Design the front wheel carrier of a rail robot; 500 a year. The datum is its wheel-side face, with x from the middle and height from the rail.

At x = -245, height 70, sits a drum motor: 50 mm spigot, four M5 screws on a 72 mm circle. At x = 245, same height, sits a fixed axle: 25 mm spigot, three M4 screws on a 52 mm circle. That 140 mm wheel turns 1.5 mm from the face, and a 5 mm motor lead must get out past it toward the middle.

M5 screws at x = -306, -175 and 306, heights 21 and 119, join the frame. Posts stand beyond x = ±314, and above 131 mm also beyond x = ±282. A cover takes M4 screws at x = ±129, height 70, and a track sensor M3 screws at x = 61 and 89, height 24.

A bin rises 10 mm behind the datum, between x = -155 and 295. The motor's wheel may carry 1,000 N and the other 650 N, each with 150 N sideways at the rail.

With the bin only 10 mm behind the wheel face, the carrier has to be a flat plate. I use 6 mm 6061-T6, laser cut, with the two spigot seats bored afterwards. It leaves 4 mm to the bin and gives the M4 screws 1.5 diameters of thread.

Twist at the fixed axle's end governs: 150 N x 70 mm + 650 N x 11.5 mm is 18 N m, or about 13 MPa of shear on a section 118 mm deep. A 3 mm plate would see roughly four times that and twist eight times as far.

The ends stop at x = ±313 and at 130 mm high, each 1 mm short of the posts. Between them the plate rises to 150 mm but narrows to x = ±281. A 7 mm slot runs inward from near the axle and sinks the motor lead into the plate, clear of the rim. A notch in the top edge lets the leads up from the wheel side, to run along that edge toward the drum motor's end. They must not go behind the plate, where a 5 mm lead has only 4 mm to the bin.

The lower rear edge has a 4 x 10 mm bevel across the bin's path, to lead a swinging bin in. Outline and slots are broken by 0.4 mm for hands.

CAD program (build123d, mm):

```python
"""Beam, drawn lying flat: x runs from the middle, y is the height over the rail (the sizes named _Z), and z = 0 is the wheel side."""

import math
from typing import NamedTuple
from build123d import *

WIDTH = 642
BODY_X = 318
SILL_Z = 12
CAVITY_X = 70  # middle of the bin cavity; the motor bay lies on its -x side
PLATE = 6  # thickness
EDGE_BREAK = 0.4  # on the outline and the lead's slot
POST_WALL = 4
POST_END_X = 282
INSIDE_X = BODY_X - POST_WALL
WHEEL_D = 140
WHEEL_IN = 1.5
AXLE_Z = WHEEL_D / 2
Y_WHEEL_X = 245
INNER_X = 2 * CAVITY_X - WIDTH / 2 - WHEEL_IN
AXLE_SEAT_D = 25
AXLE_PCD = 52
MOTOR_SEAT_D = 50
MOTOR_PCD = 72
BEAM_HALF, BEAM_TOP, BEAM_SHOULDER = INSIDE_X - 1, 150, 130
LEAD_SLOT, LEAD_SLOT_FROM, LEAD_SLOT_TO, LEAD_DROP, LEAD_NOTCH = 7, 34, 108, 15, (18, 30)
COVER_SCREW_IN = 116
SENSOR_X = 75
SENSOR_Z = 18
SENSOR_PITCH = 28
LEAD_IN, LEAD_IN_CUTTER, BEAM_LEAD_IN = (4, 10), 14, (-158, 290)  # the bevel round the cavity's mouth, and where it runs on a beam
BLOCK, BLOCK_Z = (16, 40, 24), (SILL_Z, 110)
BLOCK_FRONT_Z = 9
GUIDE_HEAD = 15
OUTER_ROD_X, INNER_ROD_X = INSIDE_X - BLOCK[0] / 2, INNER_X + GUIDE_HEAD / 2
X, Y, Z = Vector(1, 0, 0), Vector(0, 1, 0), Vector(0, 0, 1)
BOTH = (-1, 1)
PITCH = {3: 0.5, 4: 0.7, 5: 0.8, 6: 1.0}
CLEARANCE = {3: 3.4, 4: 4.5, 5: 5.5, 6: 6.6}
DRILL_POINT = 0.3  # of the diameter, 118 degrees


def polar(r, degrees):
    return r * math.cos(math.radians(degrees)), r * math.sin(math.radians(degrees))


def pitch_circle(d, count, first=0, about=(0, 0)):
    return [(about[0] + x, about[1] + y) for x, y in (polar(d / 2, first + 360 * k / count) for k in range(count))]


def facing(at, way, up=Z):
    """A place whose z points along way, with its y upward where that can be."""
    across = Vector(up).cross(Vector(way))
    return Plane(Vector(at), x_dir=across if across.length > 1e-6 else X, z_dir=Vector(way)).location


class Bore(NamedTuple):
    """A hole. kind: plain, tap, ream, or bore (with a flat floor); sink: a countersink's diameter; counterbore: diameter and depth."""
    at: tuple
    along: tuple
    d: float
    depth: float
    kind: str = "plain"
    through: bool = True
    sink: float = 0
    counterbore: tuple = ()
    fine: float = 0

    @property
    def pitch(self):
        return self.fine or PITCH[self.d]

    @property
    def core(self):
        if self.kind == "tap":
            return round(self.d - self.pitch, 1)
        return self.d if self.kind == "plain" else round(self.d - (0.2 if self.d <= 13 else 0.5), 1)

    @property
    def core_depth(self):
        return self.depth + (3 * self.pitch if self.kind == "tap" and not self.through else 0)

    def solid(self):
        r = self.d / 2
        mouth = [(r, -0.5)]
        if self.sink:
            mouth = [(self.sink / 2, -0.5), (self.sink / 2, 0), (r, self.sink / 2 - r)]
        if self.counterbore:
            mouth = [(self.counterbore[0] / 2, -0.5), (self.counterbore[0] / 2, self.counterbore[1]), (r, self.counterbore[1])]
        end = [(r, self.depth + 0.5), (0, self.depth + 0.5)]
        if self.kind == "bore":
            end = [(r, self.depth), (0, self.depth)]
        elif not self.through:
            pilot = [(self.core / 2, self.depth), (self.core / 2, self.core_depth)] if self.kind == "tap" else []
            end = [(r, self.depth), *pilot, (0, self.core_depth + DRILL_POINT * self.core)]
        section = Face(Wire.make_polygon([(u, 0, v) for u, v in ((0, -0.5), *mouth, *end)]))
        return Solid.revolve(section, 360, Axis.Z).moved(facing(self.at, self.along))


def bores(points, z, d, depth, along=-Z, **how):
    return [Bore((x, y, z), tuple(along), d, depth, **how) for x, y in points]


def drill(holes):
    add([hole.solid() for hole in holes], mode=Mode.SUBTRACT)


def lead_in_plane(edge, along, rise, out):
    """The bevel of a lower edge at this point: rise points up the wall, out toward the bin."""
    return Plane(Vector(edge) + rise * LEAD_IN[1] / 2 - out * LEAD_IN[0] / 2, x_dir=along, z_dir=out * LEAD_IN[1] - rise * LEAD_IN[0])


def lead_in(plane, length):
    with BuildSketch(plane) as stroke:
        SlotCenterToCenter(length, LEAD_IN_CUTTER)
    extrude(stroke.sketch, LEAD_IN[1], dir=plane.z_dir, mode=Mode.SUBTRACT)


SENSOR_HOLES = [(s * SENSOR_PITCH / 2, SENSOR_Z + 6) for s in BOTH]


def cover_screws(wheel_x):
    return [(s * (wheel_x - COVER_SCREW_IN), AXLE_Z) for s in BOTH]


BEAM_SCREW_Z = [z + BLOCK_FRONT_Z for z in BLOCK_Z]
STATOR_SCREWS = pitch_circle(AXLE_PCD, 3, 90)
MOTOR_SCREWS = pitch_circle(MOTOR_PCD, 4, 45)


def slim_wheel_place(x):
    """Sketches the axle's seat and the slot that leads its cable under the cover."""
    inward = -math.copysign(1, x)
    with Locations((x, AXLE_Z)):
        Circle(AXLE_SEAT_D / 2, mode=Mode.SUBTRACT)
        with Locations((inward * (LEAD_SLOT_FROM + LEAD_SLOT_TO) / 2, -LEAD_DROP)):
            SlotOverall(LEAD_SLOT_TO - LEAD_SLOT_FROM, LEAD_SLOT, mode=Mode.SUBTRACT)


def drive_wheel_place(x):
    with Locations((x, AXLE_Z)):
        Circle(MOTOR_SEAT_D / 2, mode=Mode.SUBTRACT)
        with Locations(*MOTOR_SCREWS):
            Circle(CLEARANCE[5] / 2, mode=Mode.SUBTRACT)


def cover_and_stator_holes(wheel_x, slim):
    return [*bores(cover_screws(wheel_x) + [(at + x, AXLE_Z + y) for at in slim for x, y in STATOR_SCREWS], 0, 4, PLATE, kind="tap"),
            *bores([(SENSOR_X + x, y) for x, y in SENSOR_HOLES], 0, 3, PLATE, kind="tap")]


def beam_holes(hand):
    return cover_and_stator_holes(Y_WHEEL_X, [hand * Y_WHEEL_X])


def plate_lead_in(start, end):
    return lead_in_plane(((start + end) / 2, SILL_Z, -PLATE), X, Y, -Z), abs(end - start)


def beam_lead_in(hand):
    return plate_lead_in(*(hand * x for x in BEAM_LEAD_IN))


def mirrored_outline(points):
    return points + [(-x, y) for x, y in points[::-1]]


def beam_blank(hand):
    with BuildSketch() as blank:
        Polygon(*mirrored_outline([(BEAM_HALF, SILL_Z), (BEAM_HALF, BEAM_SHOULDER), (POST_END_X - 1, BEAM_SHOULDER), (POST_END_X - 1, BEAM_TOP),
                                   (LEAD_NOTCH[0] / 2, BEAM_TOP), (LEAD_NOTCH[0] / 2, BEAM_TOP - LEAD_NOTCH[1])]), align=None)
        fillet(blank.vertices(), 2)
        slim_wheel_place(hand * Y_WHEEL_X)
        drive_wheel_place(-hand * Y_WHEEL_X)
        with Locations(*[(hand * x, z) for x in (-OUTER_ROD_X, INNER_ROD_X, OUTER_ROD_X) for z in BEAM_SCREW_Z]):
            Circle(CLEARANCE[5] / 2, mode=Mode.SUBTRACT)
    return blank.sketch


def open_edges(face):
    """A plate's outline, windows and slots."""
    return [wire for wire in face.wires() if len(wire.edges()) > 1]


hand = 1
blank = beam_blank(hand)
holes = beam_holes(hand)
bevel = beam_lead_in(hand)

with BuildPart() as part:
    extrude(blank, PLATE, dir=-Z)
    chamfer([edge for face in part.faces().filter_by(Plane.XY) for wire in open_edges(face) for edge in wire.edges()], EDGE_BREAK)
    if bevel:
        lead_in(*bevel)
    drill(holes)

result = part.part
```
